We need the part through which an encoder's lead leaves its metal hood, sealed to IP65 and safe against a pull of 30 N. 50,000 a year.

Datum: the hood's flat top, at a line across it; y runs to the rear. The hood has a 9.5 mm hole at y = 11.5 and M2.5 threads at x = ±11.6, y = 9.5. Its flat part ends at y = 19.5. A rubber gasket, 1.5 mm thick, goes between and should be squeezed to 1.15 mm. In front, from y = -17.5, stands a junction box whose rear edge is 29 mm above the hood; the lead has to go forward over it.

The lead is 5.6 mm thick. A hollow M10 x 1 screw enters 7 mm and squeezes a 9 mm rubber bush to 5.2 mm long. Behind the bush a ferrule, 7.6 mm across and 3 mm long, is crimped on the jacket and must find a firm stop. The hood reaches about 100 °C.

A lead that left level would run into the box, so the nozzle points forward and up at 45°, which carries the lead just over its edge.

Glass-filled nylon is moulded with the nozzle lying level in the tool, where a slide forms its bore. The thread is tapped afterwards, and the ears' two 2.8 mm holes are drilled, as they don't lie along the tool's opening. The nozzle is 13.8 mm across at its root and tapers slightly, which leaves at least 1.7 mm round the M10 thread.

The bush seats 12.2 mm below the mouth. Behind it a 1.8 mm wall has only a 6.1 mm way for the lead, so the 7.6 mm ferrule can't follow a pull. To give that depth the front wall is 4.8 mm thick, against 2.1 mm elsewhere.

Two ears take the screws. They stand directly on the hood, while the body's edge stays 1.15 mm above it. The screws can then be driven tight without crushing the gasket. At 19 mm long the outlet ends before the hood does.

The model, in build123d:

```python
"""Lead outlet."""

from math import cos, radians, sin
from build123d import *

MOULD_DRAFT = 1
GASKET_GAP = 1.15
SIGNAL_GLAND = dict(lead=5.6, thread=10, flats=12, circle=8.9, pin=1.2)
GLAND_GAP = 1
GLAND_STEM = 6.5
GLAND_PITCH = 1
GLAND_NOSE = 1.5
BUSH_L = 6
BUSH_SQUEEZE = 0.8
SEAT_WALL = 1.8
GLAND_THREAD = GLAND_STEM + GLAND_NOSE - GLAND_GAP
GLAND_DEPTH = GLAND_THREAD + BUSH_L - BUSH_SQUEEZE
FERRULE_AT = GLAND_DEPTH + SEAT_WALL
OUTLET_W = 17
OUTLET_L = 19
OUTLET_WALL = 2.1
OUTLET_RISE = 45
OUTLET_CHIN, OUTLET_FACE, OUTLET_TOP_END, OUTLET_TAIL_H, OUTLET_FRONT_WALL = 5.5, 17, 13, 10.5, 4.8
OUTLET_NOZZLE_D = 13.8
OUTLET_NOZZLE_L = FERRULE_AT - OUTLET_FRONT_WALL
OUTLET_SCREW_X = 11.6
OUTLET_SCREW_Y = OUTLET_L / 2
OUTLET_EAR_W = 6.4
OUTLET_EAR_H = 4
OUTLET_EAR_HOLE = 2.8


def outline(plane, *corners):
    """A face on that plane from corners (u, v) or (u, v, radius)."""
    with BuildSketch() as face:
        Polygon(*[c[:2] for c in corners], align=None)
        for u, v, radius in (c for c in corners if len(c) == 3):
            fillet(face.vertices().sort_by_distance((u, v, 0))[0], radius)
    return plane * face.sketch


def half_section(*corners):
    """A face from corners (radius, z), to be revolved about Z."""
    return outline(Plane.XZ, *corners)


OUTLET_SCREWS = [(side * OUTLET_SCREW_X, OUTLET_SCREW_Y) for side in (-1, 1)]
OUTLET_FRONT = Plane((0, OUTLET_FACE / 2 * sin(radians(OUTLET_RISE)), OUTLET_CHIN + OUTLET_FACE / 2 * cos(radians(OUTLET_RISE))),
                     x_dir=(1, 0, 0), z_dir=(0, -cos(radians(OUTLET_RISE)), sin(radians(OUTLET_RISE))))
OUTLET_MOUTH = OUTLET_FRONT.offset(OUTLET_NOZZLE_L)


def gland_bore(gland):
    """A nozzle's bore, down from its mouth: the thread's core, which seats the bush, and the way for the lead."""
    seat, way = (gland["thread"] - GLAND_PITCH) / 2, gland["lead"] / 2 + 0.25
    with BuildPart() as bore:
        revolve(half_section((0, 0), (seat, 0), (seat, -GLAND_DEPTH), (way, -GLAND_DEPTH), (way, -FERRULE_AT - 0.5), (0, -FERRULE_AT - 0.5)))
    return bore.part


def outlet_body(wall, front_wall):
    """The lead outlet's gabled shape; with walls, the room inside it."""
    ridge = OUTLET_FRONT.from_local_coords((0, OUTLET_FACE / 2, 0)).Z
    back = Plane((0, OUTLET_TOP_END, ridge), z_dir=(0, ridge - OUTLET_TAIL_H, OUTLET_L - OUTLET_TOP_END))
    with BuildPart() as body:
        with BuildSketch(Plane.XY.offset(GASKET_GAP)):
            with Locations((0, (OUTLET_L - wall) / 2)):
                RectangleRounded(OUTLET_W - 2 * wall, OUTLET_L - wall, 1)
        extrude(amount=ridge - GASKET_GAP - wall, taper=MOULD_DRAFT)
        split(bisect_by=OUTLET_FRONT.offset(-front_wall).rotated((-MOULD_DRAFT if wall else 0, 0, 0)), keep=Keep.BOTTOM)
        split(bisect_by=back.offset(-wall), keep=Keep.BOTTOM)
    return body.part


def lead_outlet_moulding():
    """Turns the encoder lead forward and up; z = 0 is the hood's top."""
    with BuildPart() as outlet:
        with BuildSketch():
            with Locations((0, OUTLET_SCREW_Y)):
                SlotCenterToCenter(2 * OUTLET_SCREW_X, OUTLET_EAR_W)
        extrude(amount=OUTLET_EAR_H, taper=MOULD_DRAFT)
        Box(OUTLET_W + 0.4, 3 * OUTLET_L, 2 * GASKET_GAP, mode=Mode.SUBTRACT)  # the ears limit the gasket's squeeze
        add(outlet_body(0, 0))
        add(outlet_body(OUTLET_WALL, OUTLET_FRONT_WALL), mode=Mode.SUBTRACT)
        with BuildSketch(OUTLET_FRONT):
            Circle(OUTLET_NOZZLE_D / 2)
        extrude(amount=OUTLET_NOZZLE_L, taper=MOULD_DRAFT)
        with Locations(OUTLET_MOUTH):
            add(gland_bore(SIGNAL_GLAND), mode=Mode.SUBTRACT)
    return outlet.part


with BuildPart() as outlet:
    add(lead_outlet_moulding())
    with BuildSketch(OUTLET_MOUTH):
        Circle(SIGNAL_GLAND["thread"] / 2)
    extrude(amount=-GLAND_THREAD, mode=Mode.SUBTRACT)
    with Locations(*OUTLET_SCREWS):
        Hole(OUTLET_EAR_HOLE / 2)

result = outlet.part
```
